Please design the ring that leads flux from a magnet to a toothed rotor, across a film of magnetic fluid. Each feedthrough has two, one on each side of the magnet: 600 a year.

Datum: the magnet's end face, z = 0, lengths in mm away from the magnet.
- Magnet: 45 outside, 35 inside, 8 long. This ring must centre it, and may reach up to 3 over its edge.
- Rotor teeth: 33.06 diameter, z = 0.85 to 10.15, shifting 0.4 along the axis and up to 0.065 off centre.
- Housing bore: 47.01, in 304 stainless steel, sealed by an O-ring 43.5 x 2 on this ring.
- Next ring: touches the far face between 43 and 46.9 diameter. The room up to it is 11.2 and must never fill up.

Pressure of 2.4 bar pushes with 209 N along the axis. One side sees vacuum; temperature reaches 90 °C.

Flux and vacuum together call for a magnetic stainless steel that needs no plating: 17-4PH, turned, aged and then ground.

The bore is 33.25, which leaves 0.095 to the teeth. That has to clear more than 0.065 of eccentricity, because the ring's own play in the housing comes off it: 0.01 when cold, and 0.02 at 90 °C, where the 304 housing outgrows the ring by 0.021 on diameter. Together they take 0.085, and 0.01 stays clear. A bore of 33.2 would leave only 0.07, and the teeth could rub by 0.015. The wider gap makes a thicker film, which must be proved at 2.4 bar before the ring is made. The body is 11 long, within the 11.2 of room. After 0.3 chamfers the straight bore still passes the end teeth by 0.55, enough for their 0.4 of shift.

Outside it is 46.99, a close sliding fit in the housing, because any looseness there comes off the fluid gap. The back is ground first; it then holds the ring on a magnetic chuck while bore and outside are ground together.

A groove 44 in diameter and 2.7 wide squeezes the O-ring 25%. A rim 1 high and 45.2 inside centres the magnet with 0.1 all round. One shape serves both sides of the magnet.

CAD program (CadQuery, mm):

```python
"""Pole piece. Here z = 0 is the back and z runs toward the magnet, whose end face lies at z = POLE_L."""

import cadquery as cq

BREAK = 0.3
BEARING_OD = 47
SEAT_D = BEARING_OD + 0.01  # the housing's bore, H6, which also takes bearings of 47
POLE_D, POLE_OD, POLE_L = 33.25, SEAT_D - 0.02, 11  # ground, the outside h6
MAGNET_OD = 45
RIM_D, RIM_H = MAGNET_OD + 0.2, 1  # centres the magnet
GLAND_W = 2.7
POLE_GLAND_D = 44

gland = (
    cq.Workplane("XY", origin=(0, 0, (POLE_L - GLAND_W) / 2))
    .circle(POLE_OD / 2 + 1)
    .circle(POLE_GLAND_D / 2)
    .extrude(GLAND_W)
)

pole = (
    cq.Workplane("XY")
    .circle(POLE_OD / 2)
    .extrude(POLE_L + RIM_H)
    .faces(">Z")
    .workplane()
    .cboreHole(POLE_D, RIM_D, RIM_H)
    # both ends of the bore, then both ends of the outside
    .edges(cq.selectors.RadiusNthSelector(0))
    .chamfer(BREAK)
    .edges(cq.selectors.RadiusNthSelector(-1))
    .chamfer(BREAK)
    .cut(gland)
)

result = pole
```
